This is the foot pedal that pumps a salon chair up. Positions are from the middle of its pivot, forward and up.

- Pivot: a 12 mm shaft, 48 mm long. A slotted arm on its end lies flat against the pedal's side, 24 mm from the middle, held by an M6 screw 30 mm from the pivot and 30° above level.
- The pedal straddles a fixed tower 35 mm wide, with a round front centred 24 mm forward.
- It presses a push rod with a flat top 12 mm across, at 52.5 forward and 1 up, down by 25.5 mm. It also lifts by up to 20°.
- It leaves the column 67 mm forward, through a slot 21 mm wide.
- A rubber pad clips over a disc 46 mm across and 6 mm thick with an 8 mm hole. The disc's top centre is 292 forward and 19.5 down, tilted 15° outward.

The foot presses with up to 350 N. It is in full view and gets wet. 1,500 a year.

The foot's 350 N becomes 350 × 292 / 52.5 = 1,950 N at the rod. The pedal slides a little on the rod as it swings, so it bears through a round nose, 8 mm in radius and 11 mm long. The contact pressure there is about 900 MPa, which calls for hardened steel.

I therefore cast the pedal in 42CrMo4 by the lost-wax process, which gives yoke, arm and disc in one piece. It is then hardened, the eyes are ground in line, and the outside is chromed.

The yoke is 48 mm wide with a gap of 35.6 mm, so it clears the tower by 0.3 mm each side and has cheeks 6.2 mm thick. The gap's end leans 20° to clear the tower when the pedal is lifted.

The arm is 18 mm wide at the column's slot, and flattens and widens toward the tread. Where it leaves the yoke, it is 23 mm deep and sees about 70 MPa.

CAD program (CadQuery, mm):

```python
"""Pedal, built about the middle of its pivot, with y forward and z up.

PLUNGER_Y, PIVOT_Y, PIVOT_Z, NOSE_Z, TREAD_Y, TREAD_Z and the places in ARM are from the column's axis and the floor.
"""

import math

import cadquery as cq

PLUNGER_Y = 28.5
ROD_FACE = 12
PIVOT_Y = -24
PIVOT_Z = 278
SHAFT_D = 12
NOSE_R = 8
NOSE_Z = 287
EYE_R, YOKE_W, YOKE_L, YOKE_GAP, YOKE_LEAN = 9, 48, 60, 35.6, 20
SETTER_R = 30
SETTER_ANGLE = 30
ARM = [(24, 285, 308, 18), (50, 284, 307, 18), (85, 281, 303, 19), (120, 277.5, 297.5, 21), (175, 269, 284.5, 24), (228, 258.5, 269.5, 28), (256, 256.5, 261, 30)]  # y, low, high, width
TREAD_Y, TREAD_Z, TREAD_TILT, TREAD_D, TREAD_T = 268, 258.5, 15, 46, 6
PAD_STEM = 8
TREAD = cq.Plane(cq.Location(cq.Vector(0, TREAD_Y - PIVOT_Y, TREAD_Z - PIVOT_Z), cq.Vector(1, 0, 0), -TREAD_TILT))
SETTER = (YOKE_W / 2, SETTER_R * math.cos(math.radians(SETTER_ANGLE)), SETTER_R * math.sin(math.radians(SETTER_ANGLE)))  # where the shaft's arm is screwed to the pedal's cheek


def yoke_gap():
    """The room between the pedal's cheeks; its end leans, to clear the tower when the pedal is lifted."""
    plane = cq.Plane(cq.Location(cq.Vector(0, 0, 0), cq.Vector(1, 0, 0), -YOKE_LEAN))
    return (
        cq.Workplane(plane)
        .center(0, -40)
        .slot2D(2 * (40.5 - PIVOT_Y) + YOKE_GAP, YOKE_GAP, 90)
        .extrude(60, both=True)
    )


def arm_section(y, under, over, wide):
    """The arm's rounded outline at y."""
    outline = (
        cq.Workplane("XZ", origin=(0, y - PIVOT_Y, (under + over) / 2 - PIVOT_Z))
        .rect(wide, over - under)
        .val()
    )
    return outline.fillet2D(0.42 * min(wide, over - under), outline.Vertices())


def pedal_blank():
    """The pedal before its gap and holes, about its pivot."""
    root, low, high = PLUNGER_Y - PIVOT_Y, ARM[0][1] - PIVOT_Z, ARM[0][2] - PIVOT_Z
    # yoke
    yoke = (
        cq.Workplane("YZ")
        .polyline([(0, -EYE_R + 1), (root - 20, low + 0.5), (YOKE_L, low + 3), (YOKE_L - 6, high - 1), (root - 20, high - 1), (-4, EYE_R - 2)])
        .close()
        .extrude(YOKE_W / 2, both=True)
        .union(cq.Workplane("YZ").circle(EYE_R).extrude(YOKE_W / 2, both=True))
    )
    rounding = (
        cq.Workplane("XY")
        .slot2D(2 * (YOKE_L - 0.5) , YOKE_W, 90)
        .extrude(50, both=True)
    )
    arm = cq.Solid.makeLoft([arm_section(*section) for section in ARM])
    pedal = (
        yoke.intersect(rounding)
        .union(cq.Workplane(obj=arm))
        # where the arm's sides leave the end of the yoke
        .edges(cq.selectors.BoxSelector((-10, root, low + 3), (10, YOKE_L, high - 2)))
        .fillet(2)
    )
    # nose that bears on the push rod
    nose = (
        cq.Workplane("YZ", origin=(0, root, NOSE_Z - PIVOT_Z))
        .circle(NOSE_R)
        .extrude((ROD_FACE - 1) / 2, both=True)
    )
    tread = cq.Workplane(TREAD).circle(TREAD_D / 2).extrude(-TREAD_T)
    return pedal.union(nose).union(tread)


result = (
    pedal_blank()
    .cut(yoke_gap())
    .cut(cq.Workplane("YZ").circle(SHAFT_D / 2).extrude(YOKE_W / 2, both=True))
    .cut(cq.Workplane("YZ", origin=SETTER).circle(3).extrude(-YOKE_W / 2))  # M6
    .cut(cq.Workplane(TREAD).circle(PAD_STEM / 2).extrude(-(TREAD_T + 1)))
)
```
